House a sleeved pack of six AA cells, 43.9 wide, 51.4 long, 29.4 mm high and 165 g, on top of a small robot's frame. From the pack's middle, the frame's two ABS rails offer vertical 4.85 mm holes at x = -13 and 19, y = -15.3 and 8.7. They are 7.8 mm deep with 5.6 mm recesses, 1 mm deep, at both ends. Wheels turn beside it up to 10 mm above the rails, with their faces at x = -25 and 31. In front of it two caps, 7.4 mm across and 7.8 mm high, stand on the rails at x = -13 and 19, y = -31.3; behind it a circuit board has its edge at y = 27.7, some 24 mm above the rails. A lid screws down at x = ±26, y = ±17 and carries a 0.14 kg game console. The pack's two 1.6 mm leads leave its front end near the top, at x = -7.25. It must come off the frame by hand; 1,000 are made a year.

The pack wants a plain open box, and the wheels leave little room for it, so the walls are thin: 1.2 mm of injection moulded ABS. Outside it is 47.6 x 55 mm at the rim and 31 mm high. The nearer wheel passes more than 1 mm away. The caps in front clear it by 0.3 mm, and the board behind by 0.25 mm. The lid's screw lugs stick out further, so they sit at the rim, well above the wheels.

Four split studs under the floor snap into the rails. Their barbs are undercuts, so the core reaches down through windows in the floor to form them, and no side action is needed. The barbs slope on the holding side too, 60 degrees from level, so that a hand can pull the case off. At 25 degrees it couldn't: the friction of ABS on ABS is about 0.6, and such a face locks above tan 25° = 0.47. The barbs are 5.15 mm across. Each of the eight bends 0.15 mm under about 3.1 N, and the case comes off at about 8 x 3.1 x tan(30° + 31°) = 45 N; at 5.45 mm across they would bend twice as far, and it would take about 90 N. Their crests lie 0.3 mm below the edge that they catch on, so the steep faces just clear it when the case is seated.

The walls lean 0.5 degrees, and the floor meets them with 0.6 mm inside and 1.8 mm outside, which keeps the corner at wall thickness. A notch 4 mm deep in the front rim lets the leads out. The lugs have 1.75 mm pilots for 2.2 mm screws.

CAD program (build123d, mm):

```python
"""Battery case."""

import math
from functools import cache
from build123d import *

BEAM_W = 7.4
BEAM_T = 7.8
HOLE_D = 4.85
SHUT_OFF = 3.0
PIN_D = 4.75  # less its draft, a stud's diameter in the windows above its barbs
BARB_D, BARB_W, BARB_T, BARB_TIP_D = 5.15, 3.0, 0.8, 4.5  # BARB_T sets the crest low enough for the holding face to clear the hole's edge
BARB_BACK = math.tan(math.radians(60))  # slope of the face that holds, from level: ABS on ABS locks below about 31 degrees
SLOT_W = 1.8
RAIL_X = 16
WALL = 1.6
SMALL_PILOT_D = 1.75
BOX_AT, BOX_W, BOX_L, BOX_H, BOX_WALL, BOX_DRAFT = (-3, -2.7), 47.6, 55.0, 31.0, 1.2, 0.5
BOX_FLOOR_R = BOX_WALL / 2  # inside, between floor and walls
BOX_STUDS = [(x - BOX_AT[0], y - BOX_AT[1]) for x in (-RAIL_X, RAIL_X) for y in (-18, 6)]
BOX_LUGS = [(sx * (BOX_W / 2 + 2.2), sy * 17) for sx in (-1, 1) for sy in (-1, 1)]
BOX_LUG_D, BOX_LUG_H = 5.2, 6.5
CELL_D = 14.5
LEAD_NOTCH_X, LEAD_NOTCH = -CELL_D / 2, 4.0  # where the leads leave the end of the pack
UP, DOWN = (Align.CENTER, Align.CENTER, Align.MIN), (Align.CENTER, Align.CENTER, Align.MAX)
STUD_L, STUD_WINDOW_L = BEAM_T - 0.05, 6.5
STUD_CREST = BARB_T - 0.15 - STUD_L


@cache
def stud_window():
    """The room above a stud's two barbs, up through the floor."""
    with BuildPart() as window:
        with BuildSketch(Plane.XY.offset(STUD_CREST)):
            Rectangle(BARB_W, STUD_WINDOW_L)
        extrude(amount=BOX_WALL - STUD_CREST, taper=-SHUT_OFF)
        with Locations((0, 0, STUD_CREST)):
            Cone(PIN_D / 2 - 0.03, PIN_D / 2 - 0.12, BOX_WALL - STUD_CREST, align=UP, mode=Mode.SUBTRACT)
    return window.part


def stud():
    """A split, barbed stud that hangs from z = 0 and snaps into a beam's hole."""
    with BuildPart() as barbs:
        with BuildSketch(Plane.XZ):
            Polygon((0, STUD_CREST + BARB_BACK * BARB_D / 2), (BARB_D / 2, STUD_CREST), (BARB_D / 2, STUD_CREST - 0.1), (BARB_TIP_D / 2, -STUD_L), (0, -STUD_L), align=None)
        revolve(axis=Axis.Z)
        Box(BARB_W - 0.2, BEAM_W, 2 * STUD_L, mode=Mode.INTERSECT)
    with BuildPart() as peg:
        Cone(HOLE_D / 2 - 0.1, HOLE_D / 2, STUD_L, align=DOWN)
        add(stud_window(), mode=Mode.SUBTRACT)
        add(barbs.part)
        Cone(1.25, 1.15, STUD_L, align=DOWN, mode=Mode.SUBTRACT)
        with BuildSketch(Plane.XY.offset(-STUD_L)):
            Rectangle(2 * BARB_D, SLOT_W - 0.4)
        extrude(amount=STUD_L - 0.5, taper=0.7, mode=Mode.SUBTRACT)
    return peg.part


def box_room():
    with BuildPart() as room:
        with BuildSketch(Plane.XY.offset(BOX_H)):
            RectangleRounded(BOX_W - 2 * BOX_WALL, BOX_L - 2 * BOX_WALL, 1.0)
        extrude(amount=BOX_WALL - BOX_H, taper=BOX_DRAFT)
        fillet(room.edges().group_by(Axis.Z)[0], BOX_FLOOR_R)
    return room.part


def lead_notch():
    """The room of the pack's leads, in the rim of the front wall."""
    with BuildPart() as notch:
        with BuildSketch(Plane.XY.offset(BOX_H - LEAD_NOTCH)):
            with Locations((LEAD_NOTCH_X, -BOX_L / 2)):
                Rectangle(LEAD_NOTCH, 3 * BOX_WALL)
        extrude(amount=LEAD_NOTCH, taper=-SHUT_OFF)
    return notch.part


with BuildPart() as case:
    with BuildSketch(Plane.XY.offset(BOX_H)):
        RectangleRounded(BOX_W, BOX_L, 1.0 + BOX_WALL)
    extrude(amount=-BOX_H, taper=BOX_DRAFT)
    fillet(case.edges().group_by(Axis.Z)[0], BOX_FLOOR_R + BOX_WALL)
    with BuildSketch(Plane.XY.offset(BOX_H)):
        with Locations(*BOX_LUGS):
            Circle(BOX_LUG_D / 2)
        with Locations(*[(math.copysign(BOX_W / 2, x), y) for x, y in BOX_LUGS]):
            Rectangle(WALL, 3.0)
    extrude(amount=-BOX_LUG_H, taper=1)
    add(box_room(), mode=Mode.SUBTRACT)
    with Locations(*[(x, y, BOX_H) for x, y in BOX_LUGS]):
        Hole(SMALL_PILOT_D / 2, BOX_LUG_H - 1.0)
    add(lead_notch(), mode=Mode.SUBTRACT)
    with Locations(*BOX_STUDS):
        add(stud_window(), mode=Mode.SUBTRACT)
        add(stud())

result = case.part
```
